- The fastest intermediate gear of a servo: it takes the motor pinion's drive and hands it to the next wheel, each step 45:13.
- It turns at up to 11,300 rpm on a fixed hardened pin, 0.8 mm, ground to h4, in grease.
- Datum: the thrust face under the gear, z = 0. The next gear on the pin begins at z = 1.6.
- Motor pinion: 13 teeth, module 0.15, 20°, shift +0.45, centres 4.35 mm, teeth from z = -0.2 to 1.3.
- Driven wheel, on the opposite side: 45 teeth, module 0.15, shift -0.35, centres 4.35 mm, from z = 0.75 to 1.35. It overlaps this gear.
- The room round the lower part is 7.1 mm across.
- Torque at stall: 9 mN m.
- 5,000 a year.

Drag matters most at this end of the train, and play least, because the later meshes divide it. The bore is therefore 0.83 mm, giving 0.03 mm on the pin: room for grease, and for the change in size when the gear is hardened after reaming.

The wheel has 45 teeth and is 6.9 mm across. A face of 0.5 mm is enough for the motor's small force and leaves 0.25 mm under the overlapping wheel. The 13-tooth pinion stands straight on it and ends at 1.56 mm, 0.04 mm below the next gear. Its shift of +0.45 leaves 0.425 mm between root and bore.

No hob could run out between pinion and wheel, so both are moulded as one piece of steel and case-hardened. The wheel's teeth are thinned by 0.035 mm of backlash to absorb moulding scatter.

CAD program (CadQuery, mm):

```python
"""First gear."""

from math import acos, cos, degrees, pi, radians, sin, tan
import cadquery as cq

EDGE = 0.1
# module, pinion, wheel, pinion_shift, wheel_shift, dedendum, face, backlash
MESHES = [(0.15, 13, 45, 0.45, -0.45, 1.35, 0.5, 0.035),
          (0.15, 13, 45, 0.45, -0.35, 1.35, 0.6, 0.035)]  # this mesh and the next stand deeper, as both their gears float on pins
PRESSURE_ANGLE, PINION_ADDENDUM, WHEEL_ADDENDUM = 20, 0.85, 0.95  # short teeth keep their tips wide
FIRST_WHEEL, WHEEL_GAP, END_PLAY = -1.5, 0.25, 0.04  # wheels that overlap stay 0.06 apart however the gears float and tilt
FACES = [mesh[6] for mesh in MESHES]
PIN_D, GEAR_PLAY = 0.8, 0.03
GEAR_BORE = PIN_D + GEAR_PLAY
PINION_TOP = FIRST_WHEEL + sum(face + WHEEL_GAP for face in FACES) - END_PLAY


def polar(r, angle):
    return r * cos(radians(angle)), r * sin(radians(angle))


def teeth(module, count, shift, addendum, dedendum, backlash, z):
    """An involute spur outline with fully rounded roots, and one tooth on +x."""
    a = radians(PRESSURE_ANGLE)
    pitch, step = module * count / 2, 360 / count
    base, root, tip = pitch * cos(a), pitch + module * (shift - dedendum), pitch + module * (shift + addendum)

    def roll(r):
        return acos(min(base / r, 1))

    def half(r):
        return degrees((pi / 2 + 2 * shift * tan(a) - backlash / module) / count + tan(a) - a - tan(roll(r)) + roll(r))

    foot = root
    for _ in range(40):  # the radius at which the root's arc is tangent to both flanks
        gap = radians(step / 2 - half(foot))
        lean = gap + roll(foot)
        foot = (foot + (root + foot * sin(gap) * (1 - sin(lean)) / cos(lean)) / cos(gap)) / 2
    start = max(base, foot)
    radii = [start + (tip - start) * (k / 4) ** 2 for k in range(5)]
    plan = cq.Workplane("XY", origin=(0, 0, z)).moveTo(*polar(foot, -half(foot)))
    for at in (k * step for k in range(count)):
        rise, fall = [[polar(r, at + side * half(r)) for r in radii] for side in (-1, 1)]
        if foot < start:
            plan = plan.lineTo(*rise[0])
        plan = (
            plan.threePointArc(rise[1], rise[2])
            .threePointArc(rise[3], rise[4])
            .threePointArc(polar(tip, at), fall[4])
            .threePointArc(fall[3], fall[2])
            .threePointArc(fall[1], fall[0])
        )
        if foot < start:
            plan = plan.lineTo(*polar(foot, at + half(foot)))
        plan = plan.threePointArc(polar(root, at + step / 2), polar(foot, at + step - half(foot)))
    return plan.close()


def wheel_teeth(mesh, z=0):
    module, _, wheel, _, wheel_shift, dedendum, _, backlash = mesh
    return teeth(module, wheel, wheel_shift, WHEEL_ADDENDUM, dedendum, backlash, z)


def pinion_teeth(mesh, z=0):
    module, pinion, _, pinion_shift, _, dedendum, _, _ = mesh
    return teeth(module, pinion, pinion_shift, PINION_ADDENDUM, dedendum, 0, z)


gear = wheel_teeth(MESHES[0]).extrude(FACES[0])
gear = gear.union(pinion_teeth(MESHES[1], FACES[0]).extrude(PINION_TOP - FIRST_WHEEL - FACES[0]))

result = (
    gear.faces("<Z").workplane(origin=(0, 0, 0))
    .hole(GEAR_BORE)
    .edges(cq.selectors.NearestToPointSelector((0, 0, 0)))  # the bore's lower rim
    .chamfer(EDGE)
)
```
